- Finger of a gripper that lifts microplates by their long sides; 400 a year.
- Datum: wrist axis, and z = 0 at the lower edge of the grip pad. Fingers open.
- Pad: sponge, 44 x 8 x 3 mm, centred at x = 0, on the side toward the plate, its back at y = 52 mm.
- Drive rack: its end face is at y = 52 mm, x = 12 to 24, z = 33 to 39 mm, and has two M2.5 threads for the finger's screws, at x = 15.75 and 21.25, z = 36.05 mm. It pulls the finger 10 mm inward.
- The hand's side, at y = 42 mm, above the rack and up to z = 42 mm, must stop the closing.
- As the fingers close, the opposite finger's rack comes out through this finger's plane at x = -24 to -12, z = 33 to 39 mm.
- Room at the plate: a spring clip starts 31 mm from the middle, the next plate at y = 69 mm, and the nest's floor is 4 mm below the pad.
- Squeeze: normally 10 N, never above 20 N.

The finger has to be wide at the pad but leave a passage higher up for the other finger's rack. So it is an L: a bar 50 mm wide behind the pad, and an arm 14 mm wide that rises only on the side of its own rack. The bar's top slopes from 12 to 22 mm, well below the passing rack at 33. With 25 mm to each side, it stays 6 mm from the clip.

It is flat, 2 mm thick, milled from 6061-T6 and anodised black. The weakest section runs through the two 2.7 mm screw holes, where 8.6 mm of width remain. At 20 N bending alone gives 20 x 32 / (8.6 x 2² / 6) = 112 MPa, less than half of what the alloy bears before it yields. At 1 mm the stress would be four times as high, and the finger would stay bent.

The arm reaches up to z = 42 mm, so it meets the hand above the rack as the closing stop.

The model, in OpenSCAD:

```openscad
// Jaw. All z here are 364 more than in the brief: the pad's lower edge lies at JAW_Z.

$fn = 96;

SIDES = [-1, 1];
MODULE = 0.8;
TEETH = 32;
RACK_W = 12;
RACK_T = 6;
PINION_R = MODULE * TEETH / 2;
MESH = RACK_W / 2 - MODULE + PINION_R;  // from a rack's middle to its pinion's axis
HAND_TOP = 406;
HAND_Z = 397;
JAW_OPEN = 52;
JAW_Z = 364;
JAW_T = 2;
JAW_RACK_Z = HAND_Z + RACK_T / 2 + 0.05;
JAW_SCREWS = [for (s = SIDES) [MESH + 0.5 + s * 2.75, JAW_RACK_Z]];

// The jaw's outline in (x, z): outer corners rounded by 2, the inner one by 3.
module outline() {
    offset(r = -3) offset(delta = 3)
        offset(r = 2) offset(delta = -2)
            polygon([
                [-25, JAW_Z],
                [25, JAW_Z],
                [25, HAND_TOP],
                [11, HAND_TOP],
                [11, JAW_Z + 22],
                [-25, JAW_Z + 12]
            ]);
}

module jaw() {
    translate([0, JAW_OPEN + JAW_T, 0])
        rotate([90, 0, 0])
            linear_extrude(height = JAW_T)
                difference() {
                    outline();
                    for (p = JAW_SCREWS)
                        translate(p) circle(d = 2.7);
                }
}

jaw();
```
